The lower half of a pool cleaning robot's body forms its 4 L debris bin and carries the running gear; 30,000 are needed a year. From the pool floor at mid-body (x across, y rearward, z up), 42 mm front wheels in 33 mm wide brackets sit at x ±94.5 on 5 mm pins at y −141, z 21, a 54 × 146 mm roller lies at y −191, z 27, and a steered wheel at y 130 turns on an 8 mm upright stem within a 30 mm radius. The upper shell meets it at z 80 on a 410 × 368 mm octagon, with a filter flange at z 83; two latches hinge on 3 mm pins at x ±185, z 24, 15.5 mm either side of y −16.5. It takes in water through two flapped slots, drains through two flapped openings of 76 × 30 mm, and carries two 62 × 52 mm ballast plates and a 206 mm brush. Lifted out of chlorinated water, it holds 120 N.

One moulding has to be bin, chassis and latch anchor, so I use ABS with 3 mm walls and a 4° draft on the sides. The rim thickens to 4.4 mm, where the filter is clamped, and a 3 mm lip locates the upper shell.

The flat belly runs 9 mm above the pool floor and rises toward the sides. Wells for wheels, roller and fork open downward, so the cavity can leave that way; only the holes for the wheel pins need slides. The two slots, 110 × 16 mm, rise 9 mm above the bin's floor to seat their flaps. Bars 3 mm wide divide each drain and support its flap.

Each latch carries 60 N, or 30 N on each hinge lug. On a 3 mm pin in a lug 3.4 mm wide that is 3 MPa. The lugs run up into the side wall, and their bores are drilled in a jig. Ribs in the fork's well give it three steering positions, 15° apart.

The model, in CadQuery:

```python
"""Lower shell."""

import cadquery as cq
from math import acos, cos, degrees, radians, tan

WALL = 3.0  # shells
SHELL_BLEND, BLEND, ROOT_BLEND = 1.5, 1.2, 0.8  # inside corners of the shells, of thinner walls, and at the roots of ribs and bosses
PILOT, CLEAR, BOSS = 2.4, 3.3, 6.6  # for 2.9 tapping screws
BIG_PILOT, BIG_BOSS = 3.2, 8.4  # for 3.9 tapping screws
SEAM_Z, SEAM_GAP, LIP_H = 80, 0.6, 3
RIM_T = 4.4  # both shells thicken toward the seam, where they clamp the filter
SIDE_X, END_Y = 205, 184
PLAN_HALF = [(52, -END_Y, 120), (84, -178, 25), (202, -88, 22), (SIDE_X, -62, 60), (SIDE_X, 29, 60), (201, 55, 22), (139, 111, 150), (90, 173, 22), (52, END_Y, 80)]
UPPER_DRAFT, LOWER_DRAFT = 5, 4
FLOOR_Z = 9
BELLY = [(112, FLOOR_Z, 40), (160, 18, 60), (195, 34, 8), (209, 76, 0)]  # (x, z, radius)
SCOOP_Z = 43
BUMPER_HALF, BUMPER_Y, BUMPER_Z = 29, -192, 66
LATCH_Y = -16.5
RECESS_X, RECESS_HALF = 190, 41.7
HINGE_X = 185
HINGE_Z = 24
HINGE_PIN = 3
LUG_Y = 15.5
SKID_R = 4.6  # the hinge lugs stand proud of the knuckles, and take a knock first
WHEEL_R = 21
WHEEL_Y = -141
AXLE_D = 5
HOUSE_X, HOUSE_Y, HOUSE_Z, HOUSE_DRAFT = 114.5, -168, 51, 0.7
WELL_X0, WELL_X1, WELL_BACK_Y, WELL_ROOF_Z = 77.5, 111.5, -116, 47
ROLLER_Y = -191
ROLLER_R = 27
STEER_Y, STEER_WELL_R, STEER_ROOF_Z, STEER_STEP, STEER_LIFT = 130, 31, 50, 15, 3
STEM_D = 8
STEM_TOP_Z = 72
STEER_VENT_Y = STEER_Y - 20
INTAKES = [(-50, -55, 0), (50, 40, 180)]  # x, y and turn
INTAKE_HALF = (55, 8)
INTAKE_Z = 21
FLAP_SCREWS = [(x, -18) for x in (-45, 0, 45)]
DRAINS = [(60, -52, 0), (-60, 40, 180)]
DRAIN_HALF = (38, 15)
DRAIN_BAR = 3
DRAIN_WINDOWS = 4
DRAIN_FLAP_SCREWS, DRAIN_FRAME_SCREWS = [(-24, -22), (24, -22)], [(-24, 24), (24, 24)]
BALLASTS, BALLAST_SIZE, BALLAST_PITCH = [(35, -118), (-35, -118)], (62, 52, 7.94), 36
BALLAST_Z = FLOOR_Z + WALL
BRUSH_Y = -8
BRUSH_SCREW_X = 98
FILTER_Z = SEAM_Z + LIP_H


def symmetric(half):
    """The whole outline from its right half."""
    return list(half) + [(-x, y, r) for x, y, r in reversed(half)]


def pairs(places):
    return [(side * x, y) for x, y in places for side in (1, -1)]


def rect(x0, x1, y0, y1, r=0):
    return [(x0, y0, r), (x1, y0, r), (x1, y1, r), (x0, y1, r)]


def turns(corners):
    """Each corner with its radius, the way in and the way out."""
    points = [cq.Vector(x, y, 0) for x, y, _ in corners]
    for k, point in enumerate(points):
        yield point, corners[k][2], (point - points[k - 1]).normalized(), (points[(k + 1) % len(points)] - point).normalized()


def inward(corners, by):
    """The outline moved inward, with its radii following."""
    moved = []
    for point, r, a, b in turns(corners):
        point = point + cq.Vector(-a.y - b.y, a.x + b.x, 0) * (by / (1 + a.dot(b)))
        moved.append((point.x, point.y, r and max(r - by if a.cross(b).z > 0 else r + by, 0.3)))
    return moved


def rim(corners, z=0):
    """The outline as a wire at height z."""
    bends, lift = [], cq.Vector(0, 0, z)
    for point, r, a, b in turns(corners):
        half = acos(a.dot(b)) / 2
        middle = point + (b - a).normalized() * (r / cos(half) - r)
        bends.append((point - a * (r * tan(half)) + lift, middle + lift, point + b * (r * tan(half)) + lift, r))
    edges = []
    for (start, middle, end, r), following in zip(bends, bends[1:] + bends[:1]):
        if r:
            edges.append(cq.Edge.makeThreePointArc(start, middle, end))
        edges.append(cq.Edge.makeLine(end, following[0]))
    return cq.Wire.assembleEdges(edges)


def lofted(*levels):
    """A solid through (outline, z) levels."""
    return cq.Solid.makeLoft([rim(corners, z) for corners, z in levels], True)


def block(corners, z0, z1, draft=1.0, true_at=None):
    """A prism that narrows by its draft from z0 toward z1. The outline is true at z0, or at true_at."""
    true_at, lean = z0 if true_at is None else true_at, tan(radians(draft)) * (1 if z1 > z0 else -1)
    if not draft:
        return cq.Solid.extrudeLinear(rim(corners, z0), [], cq.Vector(0, 0, z1 - z0))
    return lofted(*((inward(corners, (z - true_at) * lean), z) for z in (z0, z1)))


def post(x, y, z0, z1, d, draft=0.5):
    """A round boss or hole of diameter d at z0, which narrows by its draft toward z1."""
    foot, way = cq.Vector(x, y, z0), cq.Vector(0, 0, 1 if z1 > z0 else -1)
    if not draft:
        return cq.Solid.makeCylinder(d / 2, abs(z1 - z0), foot, way)
    return cq.Solid.makeCone(d / 2, d / 2 - abs(z1 - z0) * tan(radians(draft)), abs(z1 - z0), foot, way)


def along_x(solid):
    """Lays a form drawn in (y, z) along x."""
    return solid.moved(cq.Location(cq.Plane.named("YZ")))


def along_y(profile, y0, y1):
    """A prism along y from an outline in (x, z)."""
    return block(profile, -y1, -y0, 0).moved(cq.Location(cq.Plane.named("XZ")))


def both_sides(*solids):
    return [*solids, *(s.mirror("YZ") for s in solids)]


def at_latches(*solids):
    return both_sides(*(s.moved(cq.Location(cq.Vector(0, LATCH_Y, 0))) for s in solids))


def group(*solids):
    """Several solids on one workplane, to be joined or cut together."""
    return cq.Workplane().newObject(solids)


def above(plane):
    """The space above a plane."""
    return cq.Workplane(plane).box(1000, 1000, 500, centered=(True, True, False))


def creases(body, inside=True, least=25):
    """The edges along which two faces meet in an inside corner, or in an outside one, that turns by more than so many degrees."""
    seen, found = {}, []
    for solid in body.solids().vals():
        for face in solid.Faces():
            for edge in face.Edges():
                middle = edge.positionAt(0.5)
                normal = face.normalAt(middle).normalized()
                other = seen.setdefault(edge.hashCode(), normal)
                # a step out of one face and in behind the other stays in the material only at an inside corner
                if degrees(normal.getAngle(other)) > least and solid.isInside(middle + (normal - other) * 0.05) == inside:
                    found.append(edge)
    return found


def level(edges, z):
    """Those that lie flat at this height."""
    return [e for e in edges if all(abs(e.positionAt(t).z - z) < 0.01 for t in (0, 0.5, 1))]


PLAN = symmetric(PLAN_HALF)
SEAM = symmetric([*PLAN_HALF[:3], (SIDE_X, LATCH_Y - RECESS_HALF, 1), (RECESS_X, LATCH_Y - RECESS_HALF, 1),
                  (RECESS_X, LATCH_Y + RECESS_HALF, 1), (SIDE_X, LATCH_Y + RECESS_HALF, 1), *PLAN_HALF[5:]])


def latch_recess(inset, z0, z1):
    return block(rect(RECESS_X - inset, 230, -RECESS_HALF - inset, RECESS_HALF + inset, 1 + inset), z0, z1, -1.5, SEAM_Z)


def wheel_house():
    """The corner of the front wheel's house, which stands out of the cut corner of the body."""
    corner = block(rect(80, HOUSE_X, HOUSE_Y, -135, 4.5), SEAM_Z - SEAM_GAP, FLOOR_Z, HOUSE_DRAFT, FLOOR_Z)
    chin = cq.Plane((0, HOUSE_Y + 12, FLOOR_Z), (1, 0, 0), (0, 1, 0.9))
    house = cq.Workplane(obj=corner).cut(above(house_roof())).intersect(above(chin))
    roof = house.faces(cq.selectors.DirectionMinMaxSelector(house_roof().zDir))
    return roof.edges().filter(lambda e: e.positionAt(0.5).z < SEAM_Z - 1).fillet(2).val()


def house_roof(offset=0):
    """The plane from the seam of the cut corner down to the wheel house."""
    a, b = (cq.Vector(x, y, SEAM_Z - 2) for x, y, _ in PLAN_HALF[1:3])
    normal = (cq.Vector(HOUSE_X, HOUSE_Y, HOUSE_Z) - a).cross(b - a).normalized()
    return cq.Plane(a + normal * offset, b - a, normal)


def wheel_well(inset):
    well = block(rect(WELL_X0 - inset, WELL_X1 + inset, -210, WELL_BACK_Y + inset, 2 + inset), 0, WELL_ROOF_Z + inset, 0.5, WELL_ROOF_Z)
    return well if inset else well.fillet(ROOT_BLEND, level(well.Edges(), WELL_ROOF_Z))


def wheel_scoop(inset):
    """The hollow behind a wheel house."""
    scoop = lofted(*((rect(HOUSE_X - inset + (z - FLOOR_Z) * tan(radians(HOUSE_DRAFT)), 230, -200, y + inset), z) for y, z in ((-84, 0), (-103, SCOOP_Z + inset))))
    middles = [(e, e.positionAt(0.5)) for e in scoop.Edges()]
    return scoop.fillet(SHELL_BLEND + inset, [e for e, m in middles if m.z > 1 and m.x < 229 and m.y > -199])


def roller_arch(inset):
    arch = [(-230, -10, 0), (ROLLER_Y + 33, -10, 0), (ROLLER_Y + 31, 2 * ROLLER_R + 2.5, 25), (-230, 2 * ROLLER_R + 6, 0)]
    return along_x(block(inward(arch, -inset), -WELL_X0 - 1 - inset, WELL_X0 + 1 + inset, 0))


def steering_well(inset):
    well = post(0, STEER_Y, 0, STEER_ROOF_Z + inset, 2 * (STEER_WELL_R + inset), 1)
    return well.fillet(SHELL_BLEND + inset, level(well.Edges(), STEER_ROOF_Z + inset))


def lower_hull(inset):
    """Side walls, belly and tail of the lower shell as one solid, or the room inside them."""
    tail = [(-220, -10, 0), (150, -10, 0), (150, 5, 0), (190, 45, 0), (190, 110, 0), (-220, 110, 0)]
    return (
        cq.Workplane(obj=block(inward(PLAN, inset), FILTER_Z + (1 if inset else 0), 0, LOWER_DRAFT, SEAM_Z))
        .intersect(group(along_y(inward(symmetric([*BELLY, (215, 100, 0)]), inset), -200, 200)))
        .intersect(group(along_x(block(inward(tail, inset), -220, 220, 0))))
    )


def bin_room():
    """The room inside the lower shell. Each blend runs over those before it, and so is smaller.."""
    def blend(room, radius):
        return room.newObject([e for e in creases(room, inside=False) if e.positionAt(0.5).z < SEAM_Z]).fillet(radius)

    recess = block(rect(RECESS_X - RIM_T, 230, -RECESS_HALF - RIM_T, RECESS_HALF + RIM_T, 1 + RIM_T), FILTER_Z + 2, 20, -0.6, FILTER_Z)
    room = lower_hull(WALL)
    room = room.newObject([max(level(room.edges().vals(), FLOOR_Z + WALL), key=lambda e: e.positionAt(0.5).y)]).fillet(4)
    room = blend(room, 2.4)
    room = room.intersect(group(block(inward(PLAN, RIM_T), FILTER_Z + 2, 0, 0.6, FILTER_Z)))
    for hollows, radius in ((both_sides(wheel_scoop(WALL)), 2), ([steering_well(WALL), *at_latches(recess)], SHELL_BLEND), ([roller_arch(WALL)], BLEND), (both_sides(wheel_well(WALL)), 1)):
        room = blend(room.cut(group(*hollows)), radius)
    return room


INTAKE_PLACES, DRAIN_PLACES = ([cq.Location(cq.Vector(x, y, 0), cq.Vector(0, 0, 1), turn) for x, y, turn in places] for places in (INTAKES, DRAINS))
BALLAST_SCREWS = [(x + side * BALLAST_PITCH / 2, y) for x, y in BALLASTS for side in (1, -1)]
BRUSH_SCREWS = pairs([(BRUSH_SCREW_X, BRUSH_Y)])
INTAKE = rect(-INTAKE_HALF[0], INTAKE_HALF[0], -INTAKE_HALF[1], INTAKE_HALF[1], 4)
BALLAST_TOP_Z = BALLAST_Z + BALLAST_SIZE[2]


def drain_windows(z0, z1):
    """A row of windows, whose bars carry the mesh and the flap."""
    pitch = (2 * DRAIN_HALF[0] + DRAIN_BAR) / DRAIN_WINDOWS
    window = rect(-DRAIN_HALF[0], pitch - DRAIN_BAR - DRAIN_HALF[0], -DRAIN_HALF[1], DRAIN_HALF[1], 2)
    return [block(window, z0, z1).moved(cq.Location(cq.Vector(k * pitch, 0, 0))) for k in range(DRAIN_WINDOWS)]


def hinge_bore(d, y0, y1):
    return cq.Solid.makeCylinder(d / 2, y1 - y0, cq.Vector(HINGE_X, y0, HINGE_Z), cq.Vector(0, 1, 0))


drilled = True

inside = FLOOR_Z + WALL
shell = (
    lower_hull(0)
    .cut(group(roller_arch(0), *both_sides(wheel_scoop(0))))
    .union(group(*both_sides(wheel_house())))
    .cut(group(*both_sides(wheel_well(0)), *at_latches(latch_recess(0, FILTER_Z + 1, 20)), steering_well(0)))
    .cut(bin_room())
)

# the corner of each wheel house is cored from below
lining = (
    cq.Workplane(obj=block(rect(92, HOUSE_X - 0.6, -175, -135), WELL_ROOF_Z + 1, 75))
    .intersect(group(block(inward(PLAN, 1), SEAM_Z, 40, LOWER_DRAFT)))
    .cut(group(block(inward(PLAN, 5.2), SEAM_Z, 40, LOWER_DRAFT)))
)
core = (
    cq.Workplane(obj=block(rect(94, WELL_X1 - 0.05, HOUSE_Y + WALL - 0.6, -140), WELL_ROOF_Z - 1, 72.8, 0.6))
    .cut(above(house_roof(-2.2)))
    .cut(group(block(inward(PLAN, 3.2), SEAM_Z, 40, LOWER_DRAFT)))
)
shell = shell.union(group(*both_sides(lining.val()))).cut(group(*both_sides(core.val())))

# lip, with the seam outside it
step = (
    cq.Workplane(origin=(0, 0, SEAM_Z - SEAM_GAP))
    .box(500, 500, 10, centered=(True, True, False))
    .cut(group(block(inward(SEAM, 1.55), SEAM_Z - 2, SEAM_Z + 12, UPPER_DRAFT, SEAM_Z)))
)
shell = shell.cut(step)

# bumper on the front wall
pocket = block(rect(-8.3, 8.3, BUMPER_Y + 2.2, -END_Y - 0.3, 0.8), SEAM_Z, BUMPER_Z + 2.2)
shell = (
    shell.union(group(block(rect(-BUMPER_HALF, BUMPER_HALF, BUMPER_Y, -END_Y + 1.2, 1), SEAM_Z - SEAM_GAP, BUMPER_Z)))
    .cut(group(*(pocket.moved(cq.Location(cq.Vector(x, 0, 0))) for x in (-18.5, 0, 18.5))))
)

# intakes with the seats of their flaps
for place in INTAKE_PLACES:
    shell = (
        shell.union(group(block(inward(INTAKE, -2.4), inside - 1, INTAKE_Z).moved(place)))
        .cut(group(block(INTAKE, FLOOR_Z - 1, INTAKE_Z + 1).moved(place)))
        .union(group(block(rect(-54, 54, -19.2, -16.8), inside - 1, INTAKE_Z, 0.5).moved(place)))
        .union(group(*(post(x, y, inside - 1, INTAKE_Z, BOSS).moved(place) for x, y in FLAP_SCREWS)))
    )
shell = shell.newObject(level(creases(shell), inside)).fillet(ROOT_BLEND)
shell = shell.cut(group(*(post(x, y, INTAKE_Z, inside, PILOT).moved(place) for place in INTAKE_PLACES for x, y in FLAP_SCREWS)))

# drains, through which the bin empties as it is lifted out
holes = [*drain_windows(FLOOR_Z, inside), *(post(x, y, FLOOR_Z, inside, CLEAR, 0) for x, y in DRAIN_FLAP_SCREWS + DRAIN_FRAME_SCREWS)]
shell = shell.cut(group(*(hole.moved(place) for place in DRAIN_PLACES for hole in holes)))

# bosses for ballast and brush
shell = shell.union(group(
    *(post(x, y, inside - 1, BALLAST_TOP_Z - 0.2, BIG_BOSS + 0.2) for x, y in BALLAST_SCREWS),
    *(post(x, y, inside - 1, 18.5, BOSS) for x, y in BRUSH_SCREWS),
)).cut(group(
    *(post(x, y, BALLAST_TOP_Z, inside - 1.2, BIG_PILOT) for x, y in BALLAST_SCREWS),
    *(post(x, y, FLOOR_Z, 16.5, PILOT) for x, y in BRUSH_SCREWS),
))

# steering: guide of the stem, an air vent, two index ribs and two end stops
shell = shell.union(group(post(0, STEER_Y, STEER_ROOF_Z + 1, STEM_TOP_Z - STEER_LIFT, 12.8))).cut(group(
    post(0, STEER_Y, STEER_ROOF_Z - 1, STEM_TOP_Z, STEM_D + 0.9),
    post(0, STEER_VENT_Y, STEER_ROOF_Z, STEER_ROOF_Z + WALL, 2, 0),
))
for steps, low in ((-1.5, 43), (-0.5, 47.5), (0.5, 47.5), (1.5, 43)):
    place = cq.Location(cq.Vector(0, STEER_Y, 0), cq.Vector(0, 0, 1), steps * STEER_STEP)
    shell = shell.union(group(block(rect(-1.3, 1.3, 24, STEER_WELL_R), STEER_ROOF_Z + 1, low).moved(place)))

# hinge lugs of the latches, which run out up the wall
lug = [(HINGE_X - 22, 21, 0), (HINGE_X - 20, HINGE_Z - SKID_R - 0.3, 0), (HINGE_X + SKID_R, HINGE_Z - SKID_R, SKID_R),
       (RECESS_X + 0.2, SEAM_Z - SEAM_GAP, 0), (RECESS_X - 1, SEAM_Z - SEAM_GAP, 0), (HINGE_X + 2.5, 32.5, 0)]
lugs = [along_y(lug, y - 3, y + 3).intersect(block(rect(160, 200, y - 1.8, y + 1.8), SEAM_Z, 15, 0.7, 33)) for y in (-LUG_Y, LUG_Y)]
shell = shell.union(group(*at_latches(*lugs)))
if drilled:
    shell = shell.cut(group(*at_latches(hinge_bore(HINGE_PIN + 0.2, -25, 25))))
shell = shell.cut(group(*both_sides(along_x(post(WHEEL_Y, WHEEL_R, 70, 120, AXLE_D + 0.2, 0)))))

result = shell
```
